- This is the outlet of a turbomolecular pump, where the user clamps the hose to the backing pump.
- Measure from the seat on the pump's body, outward along the outlet's axis.
- Body side: M40 × 1.5 thread, 12.3 mm deep, leading to a 34 mm bore. Round it, a recess 44 mm across and 1.52 mm deep holds a 40 × 2 mm O-ring. The flat seat is 50 mm across and sunk into the body's flank.
- User side: DN 40 ISO-KF flange with its face at 20 mm. A standard clamp must close behind it.
- Gas should pass as freely as the thread allows.
- Inside about 1 hPa with traces of process gas; outside room air at 5–40 °C.
- The clamp is opened and closed many times.
- 600 pieces a year.

The user's side is fixed by the standard: 55 mm outside, a back sloped at 15°, and a recess 41.2 mm across and 2.5 mm deep for the centring ring. A 44 mm neck, 6.5 mm long, leaves room for the clamp behind it.

A 49 mm collar covers the O-ring's recess and meets the seat metal to metal, so the ring is always squeezed from 2 to 1.52 mm. The collar nearly fills the sunken seat, and a spanner would have little room round it. The stub is therefore tightened from inside, by a hexagon of 30.1 mm in its bore.

The bore is 38 mm behind the flange and narrows to 31 mm in the thread. At the hexagon's corners 1.5 mm of wall remains under the thread's relief.

It is turned from stainless steel 304 and left bare, so clamping cannot wear off a coating.

The model, in CadQuery:

```python
"""Foreline stub."""

from math import cos, dist, radians, tan
import cadquery as cq

EDGE_BREAK = 0.3  # on edges that a hand meets
M40F_D, M40F_PITCH = 40, 1.5
STUB_L = 20
STUB_HEX = 30


def half_section(*corners, broken=()):
    """The half section of a round piece, from (radius, z) corners."""
    section = cq.Sketch().polygon([*corners, corners[0]])
    if broken:
        section = (
            section.vertices()
            .filter(lambda v: any(dist(v.toTuple()[:2], corner) < 0.01 for corner in broken))
            .chamfer(EDGE_BREAK)
            .reset()
        )
    return section


def stud(d, pitch, length):
    """A male thread under a shoulder at z = 0, from its chamfered tip to its relief."""
    r, root, relief = d / 2, round(d / 2 - 0.75 * pitch, 1), 2 if pitch <= 1 else 2.5
    return [(root, -length), (r, r - root - length), (r, -relief), (root, -relief), (root, 0)]


def hexagon(across_flats):
    return cq.Workplane("XY").polygon(6, across_flats / cos(radians(30)))


def stub_section():
    back, bore = STUB_L - 3 - 5.5 * tan(radians(15)), STUB_HEX / 2 + 0.5
    collar, rim, throat = (24.5, 0), [(27.5, STUB_L - 3), (27.5, STUB_L), (20.6, STUB_L)], (19, STUB_L - 2.5)
    return half_section((bore, -10), *stud(M40F_D, M40F_PITCH, 10), collar, (24.5, 8), (22, 9), (22, back), *rim,
                        (20.6, STUB_L - 2.5), throat, (19, 6), (bore, 2), broken=[collar, *rim, throat])


result = (
    cq.Workplane("XZ")
    .placeSketch(stub_section())
    .revolve(360, (0, 0, 0), (0, 1, 0))
    .cut(hexagon(STUB_HEX + 0.1).extrude(STUB_L, both=True))
)
```
